- One of three suction pads on which a 200 mm silicon wafer rests; 600 are needed a year.
- Datum: the pocket's floor and axis.
- Pocket: 7.2 mm across and 0.5 mm deep, with a floor of bare aluminium and a 1.5 mm air hole in the centre. A notch 2 mm wide at one side lets a pick in to lift a worn pad.
- Conductive double-sided tape on the floor: 0.1 mm thick, 6.5 mm outside, 2 mm hole.
- The sealing rim must finish 0.8 mm above the floor, in one plane with the other two.
- Pull on the wafer: at least 1 N at 70 kPa below ambient.
- It must not mark silicon, and must drain charge slowly: 10⁵ to 10⁹ ohm from wafer to blade.
- Wafers up to 80 °C; isopropanol wipes.

Dissipative PEEK meets the wafer without metal, bears the heat and alcohol, and drains charge slowly. The pad is round, so it is turned from rod, with its seat lapped flat for the tape.

A 7 mm diameter leaves 0.1 mm of play a side in the pocket. The 5 mm cup pulls 19.6 mm² × 0.07 N/mm² = 1.4 N; a 3 mm cup would give only 0.5 N. A 0.25 mm chamfer takes the sharp outer edge off the rim and leaves it 0.75 mm wide.

Finished height is 0.7 mm, which with the tape makes 0.8 mm. The pad is turned over height and lapped on the blade with the other two, since that is what puts three rims in one plane. The cup is 0.2 mm deep, with a 1.2 mm bore to the air hole. The lower edge is chamfered 0.2 mm so that the pick gets under it.

The part in OpenSCAD (millimetres):

```openscad
// Pad. Origin on its axis at the underside, which lies on the tape, 0.1 above the pocket's floor.
// Of a pale dissipative grade: the wafer's charge leaves through pad, tape and the bare pocket floor to the blade.

$fn = 96;

PAD_D = 7;
PAD_CUP_D = 5;
PAD_BORE = 1.2;
PAD_EDGE = 0.25;
PAD_T = 0.7;
PAD_CUP_DEPTH = 0.2;
PAD_UNDERCUT = 0.2;  // a pick gets under a worn pad here, through the notch

eps = 0.01;

module pad() {
    difference() {
        rotate_extrude()
            polygon([
                [0, 0],
                [PAD_D / 2 - PAD_UNDERCUT, 0],
                [PAD_D / 2, PAD_UNDERCUT],
                [PAD_D / 2, PAD_T - PAD_EDGE],
                [PAD_D / 2 - PAD_EDGE, PAD_T],
                [0, PAD_T]
            ]);
        translate([0, 0, -eps])
            cylinder(d = PAD_BORE, h = PAD_T + 2 * eps);
        translate([0, 0, PAD_T - PAD_CUP_DEPTH])
            cylinder(d = PAD_CUP_D, h = PAD_CUP_DEPTH + eps);
    }
}

pad();
```
